A service robot measures distances with ultrasonic pairs behind its base cover, and each pair in the middle of the front and rear needs a neat surround; that makes 200 a year. The cover is upright and practically flat there, with two 16.5 mm holes, level with each other and 24 mm apart. Taking the point midway between them on the cover's surface as datum, the round transducers are 16 mm in diameter and end 1.5 mm outside the surface. The surround must protect their rims, hide the drilled holes, leave the sound a wide way out, and stand no more than 5 mm proud, where shoes and trolleys brush past.

The transducers stand 1.5 mm out, so a face 2 mm over the cover puts their rims 0.5 mm below it, safe from a passing shoe. The top edge is rounded by 1.2 mm so that nothing catches.

Two hundred small pieces a year don't pay for a mould, and sintered PA12 is tough enough at this thickness. It is painted dark grey and bonded to the cover with a 0.1 mm glue line.

The holes are 16.4 mm, 0.2 mm clear of the transducers all round, and they hide the drilled edges of the 16.5 mm holes behind. Each opens outward in a shallow cup of 130 degrees to 21 mm, so no straight wall stands in front of the sound. At 24 mm spacing the two cups leave a 3 mm bridge.

The outline is a slot of 63 × 27 mm: 3 mm of rim above and below the cups, and 9 mm at the ends for the bond.

The model, in CadQuery:

```python
"""Middle sonar bezel."""

import math
import cadquery as cq

FORM_DRAFT = 3
GLUE = 0.1
TORSO = (281, 330, 3.5)  # half width, half depth and fullness at the sonars
SONAR_BEZEL, SONAR_PITCH, SONAR_CAN, SONAR_CUP = (63, 27), 24, 16, 21


def oval(a, b, n, angle):
    """A point on an oval of half sizes a and b and fullness n."""
    c, s = math.cos(math.radians(angle)), math.sin(math.radians(angle))
    r = (abs(c) ** n + abs(s) ** n) ** (-1 / n)
    return a * r * c, b * r * s


def skin_point(angle):
    """On the front half of the skin: angle 0 is the right seam, 90 the front. The flanks lean in by the forming draft."""
    a, b, n = TORSO
    x, y = oval(1, b, n, angle)
    return (a - math.tan(math.radians(FORM_DRAFT)) * y) * x, y


def under_skin(angle, depth):
    """The point that lies depth under the skin (over it, if negative)."""
    x, y = skin_point(angle)
    (x0, y0), (x1, y1) = skin_point(angle - 0.1), skin_point(angle + 0.1)
    length = math.hypot(x1 - x0, y1 - y0)
    return x - depth * (y1 - y0) / length, y + depth * (x1 - x0) / length


# The front half of the base, with the foremost point of its skin at the origin
front = [under_skin(7.5 * k, -GLUE) for k in range(25)]
front[0], front[-1] = (front[0][0], 0), (front[-1][0], 0)
drum = (
    cq.Workplane("XZ")
    .spline([(x, y - TORSO[1]) for x, y in front], parameters=list(range(25)))
    .close()
    .extrude(SONAR_BEZEL[1], both=True)
)

bezel = (
    cq.Workplane("XY", origin=(0, 0, 2))
    .slot2D(*SONAR_BEZEL)
    .extrude(-8)
    .faces(">Z")
    .edges()
    .fillet(1.2)
    .faces(">Z")
    .workplane(origin=(0, 0, 2))
    .rarray(SONAR_PITCH, 1, 2, 1)
    .cskHole(SONAR_CAN + 4 * GLUE, SONAR_CUP, 130, depth=10)
    .cut(drum)
)

result = bezel
```
